At the nose of a 550 g robot, a holding magnet picks up small steel-faced blocks. This part holds the magnet upright on the deck. Sizes in mm from the middle of its bottom edge, on the deck's top face.

- Deck: 5 thick, with two slots 20.4 x 5.4, centred 13 to either side.
- Magnet: 20 diameter, flat back with an M3 thread, axis 11 up, facing forwards.
- The magnet's two leads, 1.4 thick, leave its left side and must pass to the rear at about 21 left, 19 up.
- Room: pillars 35 to either side; another deck 45 up.
- Loads: a 50 g block hanging on the magnet, and 340 N straight back on its face when the robot hits a wall.
- The coil gives off 0.4 W.
- Five a year, no tooling.

The wall decides this part; the block weighs only half a newton. I cut a flat plate from 5 mm cast acrylic on the laser. It is 51 wide and 38 high, with two 20 mm tabs that fill the deck's thickness and are cemented into the slots. It is annealed first, because cement crazes a fresh laser edge.

Three windows leave a Y-shaped web with a 19 mm disc behind the magnet, and the leads pass through the left one. The side windows widen outwards, so the plate is broad again near the deck, and the weakest section is at the roots of the two tabs. There 340 N with an 11 mm lever gives 3,740 N mm over 167 mm³, or 22 MPa, against about 70. In 3 mm sheet the same force would give 62, with hardly any margin.

One 3.4 mm hole takes the magnet's screw. There is no gusset, so a much faster hit would break the plate at its tabs.

CAD program (CadQuery, mm):

```python
"""Magnet plate, drawn lying on its back: x points to the robot's left, y up from the deck's top face, z forwards to the magnet."""

import cadquery as cq

SIDES = (1, -1)  # left, right
ACRYLIC_T = 5
M3_CLEAR = 3.4
MAGNET_H = 11
PLATE_W = 51
PLATE_H = 38
PLATE_STRUT = 3
PLATE_HUB_R = 9.5
TOP_WINDOW_HALF, TOP_WINDOW_TOP, TOP_WINDOW_TIP = 18, 32.5, 18.5
SIDE_WINDOW_OUTER, SIDE_WINDOW_INNER = (2, 26.5), (8.5, 15.5)
TAB_X = 13
TAB_W = 20

outer = PLATE_W / 2 - PLATE_STRUT
tabs = (
    cq.Workplane("XY")
    .pushPoints([(s * TAB_X, -ACRYLIC_T / 2) for s in SIDES])
    .rect(TAB_W, ACRYLIC_T)
    .extrude(ACRYLIC_T)
)
plate = (
    cq.Workplane("XY")
    .moveTo(0, PLATE_H / 2)
    .rect(PLATE_W, PLATE_H)
    .moveTo(0, MAGNET_H)
    .circle(M3_CLEAR / 2)
    .extrude(ACRYLIC_T)
    .union(tabs)
)

side_window = (
    cq.Workplane("XY")
    .polyline([(PLATE_HUB_R, SIDE_WINDOW_INNER[0]), *[(outer, h) for h in SIDE_WINDOW_OUTER], (PLATE_HUB_R, SIDE_WINDOW_INNER[1])])
    .close()
    .extrude(ACRYLIC_T)
    .edges("|Z")
    .fillet(0.3)
)
hub = cq.Workplane("XY").moveTo(0, MAGNET_H).circle(PLATE_HUB_R).extrude(ACRYLIC_T)
top_window = (
    cq.Workplane("XY")
    .polyline([(0, TOP_WINDOW_TIP), (TOP_WINDOW_HALF, TOP_WINDOW_TOP), (-TOP_WINDOW_HALF, TOP_WINDOW_TOP)])
    .close()
    .extrude(ACRYLIC_T)
    .cut(hub)
    .edges("|Z")
    .fillet(0.3)
)

result = plate.cut(side_window).cut(side_window.mirror("YZ")).cut(top_window)
```
